- Job: trim weight for an underwater drone that displaces 8.25 litres. None is fitted in fresh water, one in brackish water, two in the sea, where the same hull gains 206 g of lift.
- Datum: the centre plane (x = 0) and the floor (z = 0); the part lies upright across the hull.
- Mounting: two M4 inserts at x = ±31, z = 18.5. Both parts stack on them under M4 × 16 screws whose inserts are 8 deep, in holes 18 deep that take the whole screw when no plate is fitted.
- A battery tube, 70 across, passes through at x = 0, z = 53.
- Room: inside the corners (±62, 66), (±62, 26) and (±42, 10.7).
- Always wet with sea water; changed by the user's hand.
- 800 a year.

Two pieces must weigh 206 g in the sea, so each needs about 103 g there, low in the hull. Lead would be smaller but is soft and unwelcome in customers' hands. Stainless 316 at 8.0 g/cm³ needs no coat.

A U of 5 mm plate fits round the tube: 120 wide, from z = 11.2 to 62, with 1.5 mm clear of the tube at the sides and below. Its area is about 3,000 mm², so it weighs 120 g in air and 104 g in the sea. Two give 209 g.

The U is open at the top, so it doesn't have to be threaded over the tube's end. Two plates are 10 mm thick, which leaves 6 mm of the screws in the inserts. The holes are 4.5. Laser cutting suits a flat part at this number, and tumbling takes off the edges that would cut fingers.

The model, in FreeCAD:

```python
"""Ballast. The plate lies flat here: y is the height above the floor (the brief's z), and z runs through its thickness."""

import FreeCAD as App
import Part
from FreeCAD import Vector

BATTERY_Z = 53
TUBE_D = 70
BALLAST_T = 5
BALLAST_SCREW = (31, 18.5)
M4_CLEAR = 4.5


def fillet_corner(shape, x, y, radius):
    """Rounds the upright edge at (x, y)."""
    middle = Vector(x, y, BALLAST_T / 2)
    edges = [e for e in shape.Edges if e.CenterOfMass.distanceToPoint(middle) < 0.001]
    return shape.makeFillet(radius, edges)


def outline(points):
    """A plate through points; the third number is the radius of the corner."""
    corners = [Vector(x, y, 0) for x, y, r in points]
    face = Part.Face(Part.makePolygon(corners + corners[:1]))
    shape = face.extrude(Vector(0, 0, BALLAST_T))
    for x, y, r in points:
        shape = fillet_corner(shape, x, y, r)
    return shape


plate = outline([(-60, 62, 4), (-60, 27, 10), (-41, 11.2, 10), (41, 11.2, 10), (60, 27, 10), (60, 62, 4)])

slot_r = (TUBE_D + 3) / 2
slot = Part.makeCylinder(slot_r, BALLAST_T, Vector(0, BATTERY_Z, 0))
slot = slot.fuse(Part.makeBox(2 * slot_r, 20, BALLAST_T, Vector(-slot_r, BATTERY_Z, 0)))
plate = plate.cut(slot).removeSplitter()
for s in (-1, 1):
    plate = fillet_corner(plate, s * slot_r, 62, 2)

for s in (-1, 1):
    plate = plate.cut(Part.makeCylinder(M4_CLEAR / 2, BALLAST_T, Vector(s * BALLAST_SCREW[0], BALLAST_SCREW[1], 0)))

result = plate
Part.show(result)
```
